In a three-axis drone gimbal, this arm hangs from the pan motor and carries the roll motor. Datum: the pan axis at the motor's turning face, which looks down.

- Pan motor: 29 mm across, with M2.5 threads 4.2 mm deep on a 17 mm circle, at front, rear and sides.
- Roll motor: 29 mm across, axis fore and aft, 47 mm below the datum. Its base faces aft, 47 mm behind the pan axis, with four M2.5 threads on a 19 mm circle at 45°. The motor lies forward of its base. Its 4 mm shaft turns with the bell and ends flush with the base.
- All screws are M2.5 × 6.
- Pan stops: edges in a fixed plate 12 to 13.5 mm above the datum, set for an 11 mm wide face behind the axis. Free radius there is 23 mm; the next plate is at 22 mm.
- The camera swings past: between the motor seats, and under the pan motor more than 4 mm ahead of its axis, stay within 6 mm of the centreline.
- Carries 220 g without shaking. 500 a year.

Two motor seats at right angles and a stop must keep their places without joints that could loosen. I mill them as one piece from a block of 6061-T6.

Both seats are 3.5 mm thick, so a 6 mm screw enters the motor by 2.5 mm, one diameter. Three screws hold the pan motor. The fourth thread falls in the gap before the stop finger.

The finger rises 15 mm above the datum, through the stop plate. It is 11 mm wide and 5 mm thick, and starts 15.5 mm behind the axis, 1 mm clear of the motor. Its corners run at 21.2 mm, inside the free 23 mm.

Between the seats the arm is 11 mm wide, so the camera passes. The spine over the roll motor is 7 mm deep and clears it by 4.5 mm. The seats widen to 22 mm for their screws, but the front of the pan seat narrows to 11 mm again. A pocket 5 mm deep is cut into the neck's front.

The roll motor's shaft turns flush with the base, so over a closed seat the gap would be nil and it could rub. A 6 mm hole through the seat's centre clears the 4 mm shaft by 1 mm all round.

The part in CadQuery (millimetres):

```python
"""Yaw arm. z is up and forward is -y; the brief's datum lies at (0, YAW_Y, YAW_FACE_Z), which is (0, -181, 119.98)."""

import math
import cadquery as cq

PLATE = 1.52
M25_HOLE = 2.9
RAIL_Z = 178
V_H = 28
YAW_Y = -181
ROLL_Z = 73
GIMBAL_TOP_Z = RAIL_Z - V_H - PLATE
GIMBAL_POST_H = 15
DAMPER_GAP = 8.5
LOWER_DAMPER_Z = GIMBAL_TOP_Z - GIMBAL_POST_H - PLATE
UPPER_DAMPER_Z = LOWER_DAMPER_Z + PLATE + DAMPER_GAP
GM_H = 22
GM_BASE_PCD = 19
GM_BELL_PCD = 17
GM_SHAFT_HOLE = 6  # clears the roll motor's 4 mm shaft, which turns flush with the base
YAW_FACE_Z = UPPER_DAMPER_Z - GM_H
ROLL_FACE_Y = -156
ROLL_BASE_Y = ROLL_FACE_Y + GM_H
YAW_ARM_W, YAW_NECK_W, YAW_FLANGE = 22, 11, 3.5
FINGER_FROM = 15.5
FINGER_TO = 20.5
FINGER_TOP = LOWER_DAMPER_Z + PLATE + 1.5
SIDES = (1, -1)


def cross(circle, turned=0):
    return [(circle / 2 * math.cos(math.radians(turned + a)), circle / 2 * math.sin(math.radians(turned + a))) for a in (0, 90, 180, 270)]


YAW_SCREW_SPOTS = [(x, YAW_Y + y) for x, y in cross(GM_BELL_PCD) if y < 1]
ROLL_BASE_SPOTS = cross(GM_BASE_PCD, 45)
YAW_PAD_T, YAW_NECK_FRONT, YAW_SLOT_W, YAW_SLOT_DEPTH, YAW_SLOT_ZS = 3.5, YAW_Y + 3, 5.5, 5, (106, 112)
YAW_GULLY = 7.2  # between the flange and the finger
TIP_NARROW_Y = YAW_Y - 4  # from here forward the flange is as narrow as the neck, and the camera's corner passes it at full roll
FINGER_NARROW_Y = YAW_Y + FINGER_FROM - YAW_GULLY / 2  # from here back the finger is as narrow as the neck


def round_corners(body, corners, radius):
    """Fillet the edges that run across the arm at these (y, z) corners."""
    edges = [body.edges(cq.selectors.NearestToPointSelector((0, y, z))).val() for y, z in corners]
    return body.newObject(edges).fillet(radius)


def yaw_arm_side():
    """The yaw arm from the side, as (y, z): flange, neck, stop finger, spine over the roll motor, and its pad."""
    under, back, foot = YAW_FACE_Z - YAW_FLANGE, ROLL_BASE_Y + YAW_PAD_T, ROLL_Z - 12
    inner, outer, gully = YAW_Y + FINGER_FROM, YAW_Y + FINGER_TO, YAW_Y + FINGER_FROM - YAW_GULLY
    front_corners = [(YAW_NECK_FRONT, under), (YAW_NECK_FRONT, 105), (-166, 92), (ROLL_BASE_Y, 92)]
    back_corners = [(back, 99), (-163, 99), (YAW_Y + 10, 105), (outer, 113)]
    body = (
        cq.Workplane("YZ")
        .polyline([
            (gully, under + 2), (gully, YAW_FACE_Z), (YAW_Y - 11.5, YAW_FACE_Z), (YAW_Y - 11.5, under),
            *front_corners,
            (ROLL_BASE_Y, foot), (back, foot),
            *back_corners,
            (outer, FINGER_TOP), (inner, FINGER_TOP), (inner, under + 2),
        ])
        .threePointArc((inner - YAW_GULLY / 2, under + 2 - YAW_GULLY / 2), (gully, under + 2))
        .close()
        .extrude(YAW_ARM_W / 2, both=True)
    )
    body = round_corners(body, front_corners, 3.5)
    return round_corners(body, back_corners, YAW_GULLY / 2)


YAW_NECK_ZS = (ROLL_Z + 12, YAW_FACE_Z - YAW_FLANGE)  # between these heights the arm is narrow

neck_sides = (
    cq.Workplane("XY", origin=(0, 0, YAW_NECK_ZS[0]))
    .pushPoints([(side * YAW_ARM_W / 2, YAW_Y) for side in SIDES])
    .rect(YAW_ARM_W - YAW_NECK_W, 200)
    .extrude(YAW_NECK_ZS[1] - YAW_NECK_ZS[0])
)
tip_and_finger_sides = (
    cq.Workplane("XY", origin=(0, 0, YAW_NECK_ZS[1]))
    .pushPoints([(side * YAW_ARM_W / 2, y) for side in SIDES for y in (TIP_NARROW_Y - FINGER_TO / 2, FINGER_NARROW_Y + FINGER_TO / 2)])
    .rect(YAW_ARM_W - YAW_NECK_W, FINGER_TO)
    .extrude(FINGER_TOP - YAW_NECK_ZS[1])
)
yaw_pocket = (
    cq.Workplane("XZ", origin=(0, YAW_NECK_FRONT, sum(YAW_SLOT_ZS) / 2))
    .slot2D(YAW_SLOT_ZS[1] - YAW_SLOT_ZS[0] + YAW_SLOT_W, YAW_SLOT_W, 90)
    .extrude(YAW_SLOT_DEPTH, both=True)
)
yaw_screws = (
    cq.Workplane("XY", origin=(0, 0, YAW_FACE_Z))
    .pushPoints(YAW_SCREW_SPOTS)
    .circle(M25_HOLE / 2)
    .extrude(-YAW_FLANGE)
)
roll_base = cq.Workplane("XZ", origin=(0, ROLL_BASE_Y, ROLL_Z))
roll_screws = roll_base.pushPoints(ROLL_BASE_SPOTS).circle(M25_HOLE / 2).extrude(YAW_PAD_T, both=True)
roll_shaft = (
    cq.Workplane("XZ", origin=(0, ROLL_BASE_Y, ROLL_Z))
    .circle(GM_SHAFT_HOLE / 2)
    .extrude(YAW_PAD_T, both=True)
)

result = (
    yaw_arm_side()
    .cut(neck_sides)
    .cut(tip_and_finger_sides)
    .cut(yaw_pocket)
    .cut(yaw_screws)
    .cut(roll_screws)
    .cut(roll_shaft)
)
```
